Gripper finger, 20,000 a year. It slides 15.5 mm on balls and holds the customer's jaw. Datum: the middle of its underside, below the jaw screws; x along the travel, outward.

- Jaw: a slot for 18 mm (0/-0.05) over the finger, with M8 screws along x at z = 22.8 and 39.8; the tip is 9 mm above the upper one.
- Guide: a channel 21 mm wide, its rails up to z = 8.1. Two rows of seven loose 4.76 mm balls at y = ±9.75, z = 3.5, rolling half as far as the finger.
- End plates, 1 mm thick, keep the balls in, each on two M2 screws at y = ±4, z = 7. Plates included, stay within x = ±22.
- Drive: a lever tip, 7.9 mm round and 8 mm thick, from below at x = -4.5; its centre moves between z = 1.9 and 3.3.

Worst grip: 617 N along x at the upper screw. Also 490 N downward and 9 N m about x.

Ball contact decides the steel: 440C, hardened through to 58 HRC, with raceways and jaw faces ground afterwards. A T-shape cut from a block would lose about half its metal, so it is investment cast.

The base is 41.5 mm long, which fits two 1 mm plates within ±22 mm. Seven balls fill 33.3 mm of it and leave 8.2 mm free; half the travel needs 7.8 mm. Gothic arches of R2.55 let each row carry load in every direction across it, and small cones at their ends lead the balls in.

The post is 14 mm thick, which gives the M8 threads 13 mm of engagement. At the lower hole, 617 x 17 / (10 x 14² / 6) = 32 MPa. A stepped foot with an R0.4 blend gives the grinding wheel room to run out.

The drive pocket is 8 x 11.6 mm and 8 mm deep. It clears the lever's tip by 0.7 mm and leaves 1.5 mm of wall to each raceway.

The model, in CadQuery:

```python
"""Finger."""

import math
import cadquery as cq

FINGER_STROKE = 15
CLOSED_GAP = 30
PITCH = {2: 0.4, 5: 0.8, 8: 1.25}
TAP_DRILL = {2: 1.6, 5: 4.2, 8: 6.8}
DRILL_POINT = 140
MOUTH = 0.4  # chamfer of tapped and reamed holes
QUENCH_R = 0.5  # inside corners of hardened pieces
BODY_H = 83
SHAFT_X = 25
CHANNEL_W = 21
FLOOR_T = 6.5
BALL_D = 4.76
BALL_Y = 9.75
BALL_Z = 10.7
OVERALL_H = 139
FINGER_Z = BODY_H + FLOOR_T + 0.7  # clear of the guide's cast floor
FINGER_H = OVERALL_H - FINGER_Z
BASE_L, BASE_H, POST_W, POST_L = 41.5, 12.1, 18, 14
FINGER_W = POST_W - 0.025  # ground to 18 0/-0.05, so that the post enters the slot of the user's jaw
FINGER_EDGE, SHOULDER_R = 0.6, 0.8
ROOT_STEP, ROOT_H, ROOT_R = 0.45, 0.7, 0.4  # cast foot of the post, where the grinding wheel's round corner runs out
SEAM_W, SEAM_H = 0.4, 0.05  # parting seam along the middle of the shoulders
FINGER_X = (CLOSED_GAP + POST_L) / 2
RACE_Z = BODY_H + BALL_Z - FINGER_Z
JAW_M, JAW_FIRST, JAW_PITCH = 8, 9, 17  # M8 x 1.25 for the user's jaws
JAW_Z = [FINGER_H - JAW_FIRST, FINGER_H - JAW_FIRST - JAW_PITCH]
POCKET_L, POCKET_W, POCKET_DEPTH, POCKET_R = 8, 11.6, 8, 1.6
POCKET_X = SHAFT_X - FINGER_STROKE / 2 - FINGER_X
ARCH_R, CONTACT_ANGLE = 2.55, 45
RACE_MOUTH, RACE_LIP = 4.8, 0.25  # width over the lips, and their chamfer, which is ground with the flanks
RACE_GAP = (CHANNEL_W - POST_W) / 2
PRELOAD = 0.003  # each finger's balls are selected this much larger than the circle between its flanks
GAUGE_D = BALL_D - PRELOAD
ARCH_SHIFT = ARCH_R - GAUGE_D / 2  # a flank's centre lies this far beyond the ball's
STOPPER_SCREW_Y, STOPPER_SCREW_Z = 4, 7
SMALL_M = 2
SMALL_DEPTH = 5
ON_FLOOR = (True, True, False)


def point_length(d):
    return d / 2 / math.tan(math.radians(DRILL_POINT / 2))


def core_depth(m, depth):
    """A blind thread is drilled three pitches deeper than it is tapped."""
    return depth + 3 * PITCH[m]


def turned(profile):
    """A solid of revolution about z, from (radius, z) corners."""
    return cq.Workplane("XZ").polyline(profile).close().revolve(360, (0, 0, 0), (0, 1, 0))


def stepped_hole(d, depth, pilot, pilot_depth, mouth=MOUTH):
    """A tapped or reamed hole down from z = 0, with its deeper pilot."""
    return turned([(0, 0), (0, -pilot_depth - point_length(pilot)), (pilot / 2, -pilot_depth), (pilot / 2, -depth),
                   (d / 2, -depth), (d / 2, -mouth), (d / 2 + mouth, 0)])


def tapped_hole(m, depth, mouth=MOUTH):
    return stepped_hole(m, depth, TAP_DRILL[m], core_depth(m, depth), mouth)


def through_hole(d, length, mouth=MOUTH):
    """A hole along z, centred on the origin and chamfered at both ends."""
    r, h = d / 2, length / 2
    return turned([(0, -h), (r + mouth, -h), (r, mouth - h), (r, h - mouth), (r + mouth, h), (0, h)])


def facing(tool, at, sx):
    """The tool moved to a point, with its z axis turned to +x or -x."""
    return tool.rotate((0, 0, 0), (0, 1, 0), 90 * sx).translate(at)


def raceways(length, z):
    """The room for both rows of balls: the guide takes the outer arch of each, and the finger the inner."""
    y, h = RACE_GAP / 2 + RACE_LIP, RACE_MOUTH / 2 - RACE_LIP
    end = cq.Workplane("YZ", origin=(-length / 2, 0, 0))
    # chamfers the four lips
    lips = end.polyline([(y, -h), (y, h), (0, y + h), (-y, h), (-y, -h), (0, -y - h)]).close().extrude(length)
    row = end.circle(BALL_D).extrude(length)
    for angle in (CONTACT_ANGLE, -CONTACT_ANGLE, 180 - CONTACT_ANGLE, 180 + CONTACT_ANGLE):
        a = math.radians(angle)
        arch = end.moveTo(-ARCH_SHIFT * math.cos(a), -ARCH_SHIFT * math.sin(a)).circle(ARCH_R).extrude(length)
        row = row.intersect(arch)
    row = row.union(lips)
    return row.translate((0, -BALL_Y, z)).union(row.translate((0, BALL_Y, z)))


def finger_tee():
    """The finger's cast form, before raceways and holes."""
    tee = (
        cq.Workplane("XY")
        .box(BASE_L, FINGER_W, BASE_H, centered=ON_FLOOR)
        .faces(">Z").edges().fillet(SHOULDER_R)
        .faces("<Z").edges().chamfer(FINGER_EDGE / 2)
    )
    for length, top in ((POST_L + 2 * ROOT_STEP, BASE_H + ROOT_H), (POST_L, FINGER_H)):
        post = (
            cq.Workplane("XY", origin=(0, 0, BASE_H - SHOULDER_R))
            .box(length, FINGER_W, top - BASE_H + SHOULDER_R, centered=ON_FLOOR)
            .edges("|Z").chamfer(FINGER_EDGE + (length - POST_L) / 2)
        )
        tee = tee.union(post)
    tee = tee.faces(">Z").edges().chamfer(FINGER_EDGE)
    seam_l = BASE_L - 2 * SHOULDER_R
    seam = (
        cq.Workplane("YZ", origin=(-seam_l / 2, 0, 0))
        .polyline([(-SEAM_W / 2, BASE_H), (SEAM_W / 2, BASE_H), (0, BASE_H + SEAM_H)]).close()
        .extrude(seam_l)
    )
    return tee.union(seam)


def finger_raceways():
    """The finger's raceways, with a cast lead-in for the balls at each end."""
    ways, mouth = raceways(BASE_L, RACE_Z), GAUGE_D / 2 + MOUTH
    for sx in (-1, 1):
        for sy in (-1, 1):
            lead_in = cq.Solid.makeCone(mouth, mouth / 2, mouth / 2,
                                        cq.Vector(sx * BASE_L / 2, sy * BALL_Y, RACE_Z), cq.Vector(-sx, 0, 0))
            ways = ways.union(cq.Workplane(obj=lead_in))
    return ways


tee, rows, jaw_hole = finger_tee(), finger_raceways(), through_hole(JAW_M, POST_L)
small_hole = tapped_hole(SMALL_M, SMALL_DEPTH, MOUTH / 2)

root_z = BASE_H + ROOT_H
root_edges = cq.selectors.BoxSelector((-POST_L / 2 - 0.1, -1, root_z - 0.1), (POST_L / 2 + 0.1, 1, root_z + 0.1))
finger = tee.edges(root_edges).fillet(ROOT_R).cut(rows)
for z in JAW_Z:
    finger = finger.cut(facing(jaw_hole, (0, 0, z), 1))

pocket = (
    cq.Workplane("XY")
    .box(POCKET_L, POCKET_W, POCKET_DEPTH, centered=ON_FLOOR)
    .edges("|Z").fillet(POCKET_R)
    .faces(">Z").edges().fillet(QUENCH_R)
    .translate((POCKET_X, 0, 0))
)
pocket_rim = cq.selectors.BoxSelector(
    (POCKET_X - POCKET_L / 2 - 0.1, -POCKET_W / 2 - 0.1, -0.1),
    (POCKET_X + POCKET_L / 2 + 0.1, POCKET_W / 2 + 0.1, 0.1),
)
finger = finger.cut(pocket).faces("<Z").edges(pocket_rim).chamfer(MOUTH)

for sx in (-1, 1):
    for sy in (-1, 1):
        finger = finger.cut(facing(small_hole, (sx * BASE_L / 2, sy * STOPPER_SCREW_Y, STOPPER_SCREW_Z), sx))

result = finger
```
